A plug-in surge cartridge connects to its base through two flat contacts, one to the line and one to earth. Design one contact for both.
- Datum: outer back face of the cartridge, in the middle of the contact's width; y into the cartridge, z across the width.
- Cartridge wall: y 0 to 1.5, with a slot 1.28 mm wide at its narrowest, from z -2.25 to 2.3. The slot is open towards +z, so that the contact can slide in sideways, until a tongue on the cartridge's lid closes it down to z 2.3. The wall has to hold the contact both ways.
- Base: an opening of 1.5 x 7.8 mm, then a spring socket that presses at y -4.5 with about 40 N. The socket's bottom is at y -12.9.
- Plugging and pulling: 25 N on each contact.
- Inside, at the line end, a bronze leaf is welded on from y 1.8, between z 1 and 6.5. At the earth end a varistor tab is soldered on from y 1.8, between z -7.15 and -1.
- Inside room: up to y 6.4, z ±7.15.
- Surges of 30 kA (8/20 µs), no steady current.
- 80,000 a year.

Everything the contact does lies in one plane, so it is a flat blank of 1.21 mm copper, cut in one stroke and tinned. That thickness passes both the 1.28 and the 1.5 mm slots.

A neck 4.5 mm wide sits in the cartridge's wall. Outside it the blade widens to 7.5 mm and inside to 13 mm, so shoulders on both sides of the wall take the push and the pull, with 0.25 mm of play and no fasteners. The neck is the weakest section: 25 N / (4.5 x 1.21 mm) is under 5 MPa.

The 13 mm head reaches to z ±6.5. That gives the leaf a seat on one half and the varistor's tab a seat on the other, so the same symmetrical blank serves line and earth. It ends at y 6.2, just inside the room.

The tip is at y -9, which is 4.5 mm past the socket's pressing point and 3.9 mm short of its bottom. Its corners are bevelled by 1 mm to find the opening.

CAD program (CadQuery, mm):

```python
"""Blade. The cartridge's outer back face, the brief's y 0, is at y = WELL here; x runs across the width (the brief's z), and z through the thickness."""

import cadquery as cq

WALL = 1.5
TAIL_W = 7.5
WELL = 18
BLADE_T = 1.21
BLADE_TIP = 9
BLADE_NECK = 4.5
BLADE_HEAD = 13
BLADE_TOP = 24.2


def symmetric(half):
    """A line of points, led in by its mirror image."""
    return [(-x, y) for x, y in half[::-1]] + half


BLADE_EDGE = [(TAIL_W / 2 - 1, BLADE_TIP), (TAIL_W / 2, BLADE_TIP + 1), (TAIL_W / 2, WELL - 0.05), (BLADE_NECK / 2, WELL - 0.05),
              (BLADE_NECK / 2, WELL + WALL + 0.2), (BLADE_HEAD / 2, WELL + WALL + 0.2), (BLADE_HEAD / 2, BLADE_TOP)]

result = cq.Workplane("XY").polyline(symmetric(BLADE_EDGE)).close().extrude(BLADE_T)
```
